- Carries the encoder magnet on the rear end of a small servo motor's shaft, at up to 3,000 rpm.
- Datum: the shaft's rear shoulder, 6 mm across, distances rearward.
- Shaft stub: 3.95 mm diameter, 2.3 mm long.
- Magnet: 6 mm diameter, 2.5 mm thick, magnetised across its diameter. It must run true with the shaft.
- Encoder board: its underside is at 7.5 mm, with the angle sensor on the axis. The magnet's outer face should lie 2 to 3 mm from the board.
- The motor's rear shield surrounds it with a 10 mm hole.
- Warm and closed in; no load but its own spin.
- 1,500 a year.

Steel round the magnet would draw its field away from the sensor, so the holder is brass, which is not magnetic and turns easily.

The stub's bore and the magnet's pocket are cut in one chucking. That keeps the magnet central on the shaft, since an offset here would show up as an angle error. Both joints are glued: the 4 mm bore and the 6.05 mm pocket each leave 0.05 mm on the diameter for it.

The length is 5 mm. The pocket takes 2.5 mm of it, so the magnet ends flush, 2.5 mm from the board. The other 2.5 mm covers the 2.3 mm stub, and the magnet rests on the pocket's floor without touching the shaft.

An 8 mm outside leaves about 1 mm of wall round the magnet and 1 mm of air to the motor's shield. Small chamfers at both mouths help the parts in.

CAD program (CadQuery, mm):

```python
"""Magnet holder."""

import cadquery as cq

EDGE = 0.3
REAR_STUB_D = 4
MAGNET_D, MAGNET_H, GLUE_GAP, HOLDER_D, HOLDER_L = 6, 2.5, 0.05, 8, 5

holder = (
    cq.Workplane("XY")
    .circle(HOLDER_D / 2)
    .extrude(HOLDER_L)
    .faces(">Z")
    .workplane()
    .cboreHole(REAR_STUB_D, MAGNET_D + GLUE_GAP, MAGNET_H)
)
holder = holder.faces("<Z").edges(cq.selectors.RadiusNthSelector(0)).chamfer(EDGE)
holder = holder.faces(">Z").edges(cq.selectors.RadiusNthSelector(0)).chamfer(EDGE)

result = holder
```
